Background: the pressure of a hand press is set by an upright M12 × 1.75 screw. This part is the screw's nut, and it tilts two rocking plates as it climbs.

Requirements:
- It sits between two plates 5 mm thick, whose inner faces are 26 mm apart. Each has a 10 mm hole for it, on one axis.
- The screw crosses that axis at right angles, midway between the plates.
- It turns in the plates as they rock, by up to about 10°.
- Worst load: 3900 N along the screw, shared by the two plates.
- The plates are put on from both sides and are held together elsewhere. Nothing may project beyond their outer faces.
- The screw is turned by hand now and then. Dry, indoors.
- Quantity: 400 a year.

It is a turned barrel with a journal at each end and a tapped cross hole, from free-cutting steel 11SMnPb30 with zinc plating. The running and threaded faces are masked.

The barrel is 22 mm in diameter. Across the curve of the barrel the M12 thread still has at least 18 mm of length, one and a half diameters. The barrel is 25.5 mm long, so it has 0.5 mm of play between the plates, and its shoulders keep it there without clips.

The journals measure 9.95 mm in the 10 mm holes and are 35.5 mm over all, each as long as its plate is thick. At 36 mm, the full width over the plates, the 0.5 mm of play would let one end stand 0.25 mm beyond its plate, where nothing may project. At 35.5 mm an end comes flush at most, with the barrel against that plate. Each journal carries 1950 N on 78 mm², a shear of 25 MPa. The ends are chamfered 0.5 mm so that the plates slip on.

The model, in OpenSCAD:

```openscad
// Trunnion. The journals lie along Z; the screw, upright in use, runs along Y. Origin where the two axes cross.

$fn = 96;

PLATE = 5;
EDGE = 0.5;
TUBE = 25;
END_PLAY = 0.5;
JOURNAL_D = 9.95;
INNER_W = TUBE + 2 * END_PLAY;
TRUNNION_D = 22;
TRUNNION_L = INNER_W - END_PLAY;
SCREW_D = 12;

module screw_hole() {
    rotate([90, 0, 0])
        cylinder(d = SCREW_D, h = 2 * TRUNNION_D, center = true);
}

module journals() {
    length = TRUNNION_L + 2 * PLATE;  // flush at most, with the barrel against a plate
    hull() {
        cylinder(d = JOURNAL_D, h = length - 2 * EDGE, center = true);
        cylinder(d = JOURNAL_D - 2 * EDGE, h = length, center = true);
    }
}

module trunnion() {
    difference() {
        union() {
            cylinder(d = TRUNNION_D, h = TRUNNION_L, center = true);
            journals();
        }
        screw_hole();
    }
}

trunnion();
```
